Carry a magnet ring, 41 mm bore, 56 mm outside and 1.5 mm thick, so that a fixed sensor can read the motor's angle at 3,030 rpm. The sensor's face is 12.6 mm behind the seat (z = 0), and the gap should be 0.5 mm with no adjustment.

The seat has a 25.48 mm pilot, 1.5 mm high. On a 30 mm circle it has M2 threads at 90 and 270 degrees and a 2.5 mm dowel, 3 mm proud, at 180. A 25 mm lock nut reaches z 6.5. A magnet holder 14 mm across, turning at another speed, occupies z 7.8 to 11.3.

Fixed parts close in from outside: a plate with a 36 mm bore up to z 1.9, then screw heads that leave 43.5 mm up to z 4.9, and board supports that leave 59.8 mm beyond. Fields from the two magnets must not be bridged by magnetic material.

The gap has to come right without setting, so one length does it: 12.1 mm from seat to ring face, leaving 0.5 mm. The foot, body and pilot bore are turned in one chucking, and the ring seat after parting off. Aluminium 6061 is non-magnetic and machines cheaply.

The outside steps through the fixed parts. A 35 mm foot, 2.5 mm long, passes the plate with 0.5 mm a side. A 42 mm body clears the screw heads by 0.75 mm. Then a 56 mm flange, 1.5 mm thick, backs the whole magnet ring, which is bonded on a 40.95 mm seat.

Inside, a 5 mm web carries the 25.5 mm pilot bore, which passes over the lock nut. Behind it a 38 mm dish holds the two screw heads and gives the magnet holder room to turn. Two 2.4 mm holes take the M2 screws, and a 2.6 mm hole over the dowel brings the ring back to the same angle after service.

CAD program (FreeCAD, mm):

```python
"""Encoder hub."""

import math

import FreeCAD as App
import Part
from FreeCAD import Vector

CLEAR = {2: 2.4, 2.5: 2.9, 3: 3.4}
MOUTH = 0.4  # chamfer at the mouth of a screw or dowel hole, on diameter
GLUE_PLAY = 0.05
RING_W = 16
BRIM_W = 3
FRONT_L = 40
DOWEL_D = 2.5
DOWEL_PLAY = 0.1
MIDDLE_SPIGOT_L = 8
MIDDLE_WALL = 6
FRONT_AT = RING_W + BRIM_W
MIDDLE_AT = FRONT_AT + FRONT_L
WALL_FRONT = MIDDLE_AT - MIDDLE_SPIGOT_L
WALL_REAR = WALL_FRONT + MIDDLE_WALL
SQUARE_AT = 70.3
SQUARE_L = 3.2
HUB_PILOT_D = 25.5
HUB_PCD = 30
HUB_SCREW = 2
HUB_SCREW_ANGLES = [90, 270]
HUB_DOWEL_ANGLE = 180
CODE_RING_D, CODE_RING_BORE, CODE_RING_W, CODE_CHIP_H, CODE_GAP = 56, 41, 1.5, 0.9, 0.5  # its tracks lie outside the magnet's field
ENCODER_FOOT_D, ENCODER_FOOT_L, ENCODER_WEB, ENCODER_HUB_D, ENCODER_HUB_BORE = 35, 2.5, 5, 42, 38
ENCODER_HUB_AT = SQUARE_AT + SQUARE_L
LONG_STANDOFF = 30
ENCODER_BOARD_AT = WALL_REAR + LONG_STANDOFF
CODE_RING_FACE = ENCODER_BOARD_AT - CODE_CHIP_H - CODE_GAP
ENCODER_HUB_L = CODE_RING_FACE - ENCODER_HUB_AT


def C(size):
    """A chamfered corner of a section."""
    return "chamfer", size


def R(size):
    """A rounded corner of a section."""
    return "fillet", size


CODE_RING_Z = ENCODER_HUB_L - CODE_RING_W
ENCODER_HUB_SECTION = (
    [(ENCODER_FOOT_D, 0, C(0.3)), (ENCODER_FOOT_D, ENCODER_FOOT_L, R(0.4)), (ENCODER_HUB_D, ENCODER_FOOT_L, C(0.3)), (ENCODER_HUB_D, CODE_RING_Z - 1.5, R(1)),
     (CODE_RING_D, CODE_RING_Z - 1.5, C(0.3)), (CODE_RING_D, CODE_RING_Z, C(0.3)),
     (CODE_RING_BORE - GLUE_PLAY, CODE_RING_Z, R(0.4)), (CODE_RING_BORE - GLUE_PLAY, ENCODER_HUB_L, C(0.3))],
    [(HUB_PILOT_D, 0, C(0.3)), (HUB_PILOT_D, ENCODER_WEB), (ENCODER_HUB_BORE, ENCODER_WEB, R(0.4)), (ENCODER_HUB_BORE, ENCODER_HUB_L, C(0.3))])


def half_section(outside, inside):
    """The face that a round piece is revolved from; its corners are all square."""
    corners = outside + inside[::-1]
    points = [Vector(c[0] / 2, 0, c[1]) for c in corners]
    edges = []
    first = last = None
    for i, (corner, p) in enumerate(zip(corners, points)):
        finish, size = corner[2] if len(corner) > 2 else (None, 0)
        back = (points[i - 1] - p).normalize() * size
        ahead = (points[(i + 1) % len(points)] - p).normalize() * size
        start, end = p + back, p + ahead
        if last is None:
            first = start
        else:
            edges.append(Part.makeLine(last, start))
        if finish == "fillet":
            middle = p + (back + ahead) * (1 - math.sqrt(0.5))
            edges.append(Part.Arc(start, middle, end).toShape())
        elif finish == "chamfer":
            edges.append(Part.makeLine(start, end))
        last = end
    edges.append(Part.makeLine(last, first))
    return Part.Face(Part.Wire(edges))


def circle_of(pcd, angles):
    """Places on a bolt circle."""
    return [Vector(pcd / 2 * math.cos(math.radians(a)), pcd / 2 * math.sin(math.radians(a)), 0) for a in angles]


hub = half_section(*ENCODER_HUB_SECTION).revolve(Vector(0, 0, 0), Vector(0, 0, 1), 360)
for d, angles in ((CLEAR[HUB_SCREW], HUB_SCREW_ANGLES), (DOWEL_D + DOWEL_PLAY, [HUB_DOWEL_ANGLE])):
    for place in circle_of(HUB_PCD, angles):
        hub = hub.cut(Part.makeCylinder(d / 2, ENCODER_WEB, place))
        hub = hub.cut(Part.makeCone((d + MOUTH) / 2, d / 2, MOUTH / 2, place))

result = hub
Part.show(result)
```
